A drone's camera tray tilts on two pivots. This is the starboard one. Distances run outward from the outer face of the tray's upright.

The upright is 1.9 mm sheet with an 8 mm hole on the tilt axis and two 3.4 mm holes on a 16 mm circle, for M3 screws from inside. A ball bearing of 5 mm bore sits in the cradle's side, its inner ring from 7 to 11 mm and 6.6 mm across. The side's own face is at 7 mm. The port pivot already fixes the tray sideways. The tray is folded, so its width may be off by up to 1 mm either way, and that must not load the bearings. The tray must still not come off this bearing if the cradle's sides spread.

With a 1 kg camera at 3 g the pivot carries 15 N. It turns 120° at most, in dust. 300 a year are needed.

Since the port side locates the tray, this pivot has to slide. Its stub is 4.98 mm, an easy fit in the 5 mm bore. The shoulder stops 1.2 mm short of the bearing, and the groove for an E-clip starts 1.2 mm beyond it. That covers the 1 mm error both ways, and the clip still keeps the tray on.

It is turned in one piece from 7075-T6 and anodised. The 15 N acts about 3 mm from the shoulder, so bending is only some 4 MPa. The size comes from the bearing, not from strength.

A 24 mm flange, 4.3 mm thick, lies flat on the upright and is tapped for the two M3 screws. It ends 2.7 mm short of the cradle's side, more than the float. A 7.75 mm spigot, 1.6 mm long, centres it in the tray's hole without reaching through the sheet. The shoulder is 6.4 mm across, so it can only touch the inner ring.

The part in OpenSCAD (millimetres):

```openscad
// Trunnion.

$fn = 96;
eps = 0.01;

M3 = 3;
SIDE_X = 91;
PIVOT = [5, 10, 4];
TRUNNION_D = 24;
TRUNNION_T = 5.5;
TRUNNION_PCD = 16;
TRUNNION_PILOT = [7.75, 1.6];
TRUNNION_SHOULDER_D = 6.4;
FLOAT = 1.2;  // the port bearing locates the tray; the starboard stub slides in its bearing
FLOAT_STUB_D = 4.98;
CLIP_GROOVE_D = 4;
CLIP_GROOVE_W = 0.8;
STUB_END = 1.5;
TRAY_HALF = 84;
STUB_FROM = SIDE_X - TRAY_HALF;
GROOVE_FROM = STUB_FROM + PIVOT[2];
STUB_TO = GROOVE_FROM + CLIP_GROOVE_W + STUB_END;
LEAD_IN = 0.4;

// From the stub's tip down to the pilot; z = 0 lies on the tray. With play, shoulder and clip stand so far off the bearing.
function trunnion_profile(flange_r, play) =
    let (
        stub = (play > 0 ? FLOAT_STUB_D : PIVOT[0]) / 2,
        pilot = TRUNNION_PILOT[0] / 2,
        tip = STUB_TO + play,
        shoulder = STUB_FROM - play,
        flange = TRUNNION_T - play
    )
    [
        [stub - LEAD_IN, tip],
        [stub, tip - LEAD_IN],
        [stub, shoulder],
        [TRUNNION_SHOULDER_D / 2, shoulder],
        [TRUNNION_SHOULDER_D / 2, flange],
        [flange_r, flange],
        [flange_r, 0],
        [pilot, 0],
        [pilot, LEAD_IN - TRUNNION_PILOT[1]],
        [pilot - LEAD_IN, -TRUNNION_PILOT[1]]
    ];

module pivot(play) {
    difference() {
        rotate_extrude()
            polygon(concat(
                [[0, STUB_TO + play]],
                trunnion_profile(TRUNNION_D / 2, play),
                [[0, -TRUNNION_PILOT[1]]]
            ));

        translate([0, 0, GROOVE_FROM + play])
            linear_extrude(CLIP_GROOVE_W)
                difference() {
                    circle(r = PIVOT[0]);
                    circle(d = CLIP_GROOVE_D);
                }

        for (a = [0, 180])
            rotate([0, 0, a])
                translate([TRUNNION_PCD / 2, 0, -eps])
                    cylinder(d = M3, h = TRUNNION_T + 2 * eps);
    }
}

pivot(FLOAT);
```
